On top of a suction gripper, one bracket must hold the vacuum ejector and the end of the cable conduit.

Datum: the middle of the gripper's lid, on its top face; x, y and height in mm. The lid has M5 threads at x = 135, y = -135 and -65. The ejector weighs 480 g and measures 160 x 44 x 38. Its back must stand upright at x = 116, facing outwards, with its middle at y = -20, height 60, so that its hose meets the vacuum fitting in line. Two M4 screws pass through it 45 mm to either side of its middle.

The conduit comes down from above on an M36 x 1.5 fitting, 48 mm tall, with a lock nut 44 mm across flats, at x = 80, y = -108. Valves up to 30 high stand on the lid from y = -40 upwards. Allow 50 N of sideways pull from the conduit as the wrist turns. 150 a year.

Both jobs fit one strip of 4 mm S235, laser-cut and bent twice: a foot outwards on the lid, an upright, and a shelf inwards at the top. Over most of its height the part is 100 mm long, from y = -150 to -50, which keeps its foot clear of the valves.

The upright's outer face lies at x = 116, where the ejector needs it. A wing 30 mm high reaches on to y = 35 to take the ejector's second screw. Its lower edge is 45 mm up, above the valves. The M4 threads are cut straight into the 4 mm sheet.

The shelf's top is at 100 mm, with a 36.5 mm hole for the conduit fitting. The lock nut clears the upright by more than 6 mm. A pull of 50 N at the top of the fitting, 148 mm up, bends the foot with 7.4 N m, about 31 MPa across its two screw holes.

CAD program (CadQuery, mm):

```python
"""Valve shelf."""

import cadquery as cq

CLEAR = {3: 3.4, 4: 4.5, 5: 5.5, 6: 6.6, 8: 9, 10: 11, 12: 13.5, 16: 17.5, 20: 22}
CONDUIT_THREAD = 36
PAD_W = 310
SHELF_X, SHELF_Y, SHELF_H, SHELF_L, SHELF_T = 112, -100, 96, 100, 4
SHELF_SCREWS, SHELF_CONDUIT = [(135, SHELF_Y - 35), (135, SHELF_Y + 35)], (80, SHELF_Y - 8)
EJECTOR_Y = -20
EJECTOR_Z = 60
EJECTOR_SCREWS = (-45, 45)


def bend(x, z):
    """Selects the edge along y at this corner of the section."""
    return cq.selectors.NearestToPointSelector((x, SHELF_Y, z))


shelf = (
    cq.Workplane("XZ", origin=(0, SHELF_Y, 0))
    .polyline([
        (PAD_W / 2 - 6, 0),
        (SHELF_X, 0),
        (SHELF_X, SHELF_H),
        (48, SHELF_H),
        (48, SHELF_H + SHELF_T),
        (SHELF_X + SHELF_T, SHELF_H + SHELF_T),
        (SHELF_X + SHELF_T, SHELF_T),
        (PAD_W / 2 - 6, SHELF_T),
    ])
    .close()
    .extrude(SHELF_L / 2, both=True)
    .edges(bend(SHELF_X, 0) + bend(SHELF_X + SHELF_T, SHELF_H + SHELF_T))
    .fillet(2 * SHELF_T)
    .edges(bend(SHELF_X + SHELF_T, SHELF_T) + bend(SHELF_X, SHELF_H))
    .fillet(SHELF_T)
)

# the wing that carries the ejector
wing = (
    cq.Workplane("YZ", origin=(SHELF_X, EJECTOR_Y, EJECTOR_Z))
    .rect(2 * EJECTOR_SCREWS[1] + 20, 30)
    .extrude(SHELF_T)
    .edges("|X")
    .fillet(6)
)

screws = cq.Workplane("XY").pushPoints(SHELF_SCREWS).circle(CLEAR[5] / 2).extrude(SHELF_T)
conduit = (
    cq.Workplane("XY", origin=(*SHELF_CONDUIT, SHELF_H))
    .circle((CONDUIT_THREAD + 0.5) / 2)
    .extrude(SHELF_T)
)
ejector_screws = (
    cq.Workplane("YZ", origin=(SHELF_X, EJECTOR_Y, EJECTOR_Z))
    .pushPoints([(y, 0) for y in EJECTOR_SCREWS])
    .circle(4 / 2)
    .extrude(SHELF_T)
)

result = shelf.union(wing).cut(screws).cut(conduit).cut(ejector_screws)
```
